- Holds a needle valve behind a control panel and feeds it air at up to 7 bar.
- Datum: z 0 at the panel's front face, positive towards the operator.
- Panel: 1 mm thick, 10.3 mm hole with a flat 4.35 mm from centre.
- Needle: 5.95 mm stem, its O-ring (1 mm cord on a 4.4 mm groove) at z 2; M8×0.75 male thread from z -7.5 to -16; 7 mm shoulder at z -4.5. From there it moves 0.75 mm in and must stop after 1.5 mm out.
- Nozzle: screws in from the rear, its hexagon meeting this part at z -31. Register 10.78 mm, 1.5 mm long; O-ring 8×1.5 on an 8.4 mm groove; M10×1 thread from z -27.5 to -23.5. Its seat must run true with the stem.
- Supply: M5 elbow with an 8 mm washer, at z -18.5, on the side of the panel's flat.
- Room: 11 mm radius behind the panel.
- 4,000 a year, indoors.

The seat must line up with the stem, so all bores on that axis are turned from the rear in one chucking. Free-cutting brass C360 in 16 mm hexagon bar suits that, gives a spanner grip and offers a flat for the elbow's washer.

The 6 mm guide is 10 mm long and keeps the O-ring inside it over the whole travel; the ring is squeezed 20%. A 6.5 mm lead-in saves the ring from being cut. The guide's inner end, at z -3, meets the needle's shoulder after 1.5 mm.

The M8×0.75 thread runs from z -4.5 to -15.5, so at least 7 mm stays engaged. Behind it a 9 mm chamber receives the M5 port. The rear has an M10×1 thread and a 10.8 mm counterbore, 3.5 mm deep, for register and O-ring. This ring stands 11.4 mm wide, 0.3 mm proud of the counterbore all round, and a sharp mouth could cut it as the nozzle is screwed in. So the mouth has a lead-in, 11.6 mm wide and 0.7 mm long; that leaves 0.8 mm of the register to centre the nozzle.

The neck is M10×0.75 for a panel nut. Its milled flat, 4.2 mm from centre, stops it turning in the panel and sets the port's direction.

CAD program (CadQuery, mm):

```python
"""Throttle body."""

import math

import cadquery as cq

SHEET = 1
KEY_FLAT = 0.8
SHAFT_D = 6
HEX, PORT_D = 16, 5
NECK_D = 10
NECK_OUT = 7
THROTTLE_END, THROTTLE_PORT, GUIDE_END = -31, -18.5, -3
SPINDLE_D = 8
SPINDLE_PITCH = 0.75
SPINDLE_NUT = (-4.5, -15.5)
LEAD_IN_D, LEAD_IN_L = 6.5, 0.5  # for the stem's O-ring
JOINT_D = 10
JOINT_DEPTH = 9
GLAND_D = 10.8
GLAND_L = 3.5
MOUTH_D, MOUTH_L = 11.6, 0.7  # lead-in for the nozzle's O-ring


def turned(*corners):
    """A half section of (diameter, z) corners, revolved about Z."""
    points = [(d / 2, z) for d, z in corners]
    return cq.Workplane("XZ").polyline(points).close().revolve(360, (0, 0), (0, 1))


core, room = SPINDLE_D - SPINDLE_PITCH, JOINT_D - 1
body = (
    cq.Workplane("XY", origin=(0, 0, THROTTLE_END))
    .polygon(6, HEX / math.cos(math.pi / 6))
    .extrude(-SHEET - THROTTLE_END)
    .faces(">Z")
    .workplane()
    .circle(NECK_D / 2)
    .extrude(NECK_OUT + SHEET)
    .faces(">Z")
    .edges()
    .chamfer(0.5)
)

bore = turned(
    (0, THROTTLE_END),
    (MOUTH_D, THROTTLE_END),
    (GLAND_D, THROTTLE_END + MOUTH_L),
    (GLAND_D, THROTTLE_END + GLAND_L),
    (JOINT_D, THROTTLE_END + GLAND_L),
    (JOINT_D, THROTTLE_END + JOINT_DEPTH),
    (room, THROTTLE_END + JOINT_DEPTH),
    (room, SPINDLE_NUT[1]),
    (SPINDLE_D, SPINDLE_NUT[1]),
    (SPINDLE_D, SPINDLE_NUT[0]),
    (core, SPINDLE_NUT[0]),
    (core, GUIDE_END),
    (LEAD_IN_D, GUIDE_END),
    (SHAFT_D, GUIDE_END + LEAD_IN_L),
    (SHAFT_D, NECK_OUT),
    (0, NECK_OUT),
)

# M5 supply port
port = cq.Workplane("XZ", origin=(0, 0, THROTTLE_PORT)).circle(PORT_D / 2).extrude(-HEX / 2)

key = cq.Workplane("XY", origin=(0, NECK_D / 2 - KEY_FLAT, -SHEET)).box(
    NECK_D, NECK_D, NECK_OUT + SHEET, centered=(True, False, False)
)

result = body.cut(bore).cut(port).cut(key)
```
